- The centre of a universal joint inside a hollow ball. It lets a toy car's axle pod swing but not spin about its neck.
- Datum: the ball's centre.
- Two upright pegs from the body, 6.4 mm across, come from above and below and end 0.95 mm from the centre. It turns 23° each way on them.
- The ball is in two halves, of 12.2 mm inner radius. Each has a level bearing of 7.2 mm bore, from 6.5 to 11.65 mm off the centre. The ball tilts through 46° on them.
- Worst load, from a hand on the roof: 3.4 N m of roll, with 183 N along the pegs.
- It is closed in with the ball and never serviced.
- 400,000 a year.

Roll is what could break this piece, so both axes get as much length as the ball allows. The upright barrel is 21.2 mm long; its corners reach 11.6 mm from the centre, inside the 12.2 mm room. Over that length the pegs see 3.4 / 0.0212 = 160 N.

The barrel is 9.6 mm across with 6.5 mm bores, which leaves 1.3 mm of wall near the ends and 1.5 mm in the middle. A 1.6 mm web between the bores takes the pegs' end load, with 0.15 mm of play at each.

The trunnions are 7 mm across and 23 mm over their ends. They are cored to 3 mm so they do not sink, with 2 mm walls. Their stress is estimated at 45 MPa and still has to be tested.

Acetal is strong enough for that and turns without bushes. The mould parts through the trunnions, with a side pin for each core.

The model, in CadQuery:

```python
"""Cross. Turns on the shells' pegs and carries the ball on its trunnions, so that the pod swings but can't spin."""

import math
import cadquery as cq

DRAFT = 1
RIB_DRAFT = 0.6
LEAD_IN = 0.3
PEG_D = 6.4
CROSS_D = 9.6
CROSS_H = 21.2
CROSS_WEB = 1.6
TRUNNION_D = 7
TRUNNION_CORE_D = 3
TRUNNION_L = 11.5


def tan(a):
    return math.tan(math.radians(a))


def both_sides(half):
    """A closed outline from its half at +y."""
    return [*half, *((x, -y) for x, y in reversed(half) if y)]


def turned(profile, plane="XZ"):
    """A profile of (radius, height), revolved about the plane's upright axis."""
    return cq.Workplane(plane).polyline(profile).close().revolve(360, (0, 0, 0), (0, 1, 0))


def bore(d, mouth, floor, draft=0.0):
    """A cored hole of diameter d at its floor, with a lead-in at its mouth."""
    r = d / 2 + (mouth - floor - LEAD_IN) * tan(draft)
    return turned([(0, mouth), (r + LEAD_IN, mouth), (r, mouth - LEAD_IN), (d / 2, floor), (0, floor)])


def trunnion_core():
    r = TRUNNION_CORE_D / 2
    y0, y1 = CROSS_D / 2, TRUNNION_L
    return turned([(0, y0), (r, y0), (r + (y1 - y0) * tan(DRAFT), y1), (0, y1)], "XY")


trunnions = (
    cq.Workplane("XZ", origin=(0, TRUNNION_L, 0))
    .circle(TRUNNION_D / 2)
    .extrude(2 * TRUNNION_L)
    .faces("<Y or >Y")
    .edges()
    .chamfer(LEAD_IN)
)
peg_bore = bore(PEG_D + 0.1, CROSS_H / 2, CROSS_WEB / 2, RIB_DRAFT)
core = trunnion_core()

cross = (
    turned(both_sides([(0, CROSS_H / 2), (CROSS_D / 2 - 0.15, CROSS_H / 2), (CROSS_D / 2, 0)]))
    .union(trunnions)
    .cut(peg_bore)
    .cut(peg_bore.mirror("XY"))
    .cut(core)
    .cut(core.mirror("XZ"))
)

result = cross
```
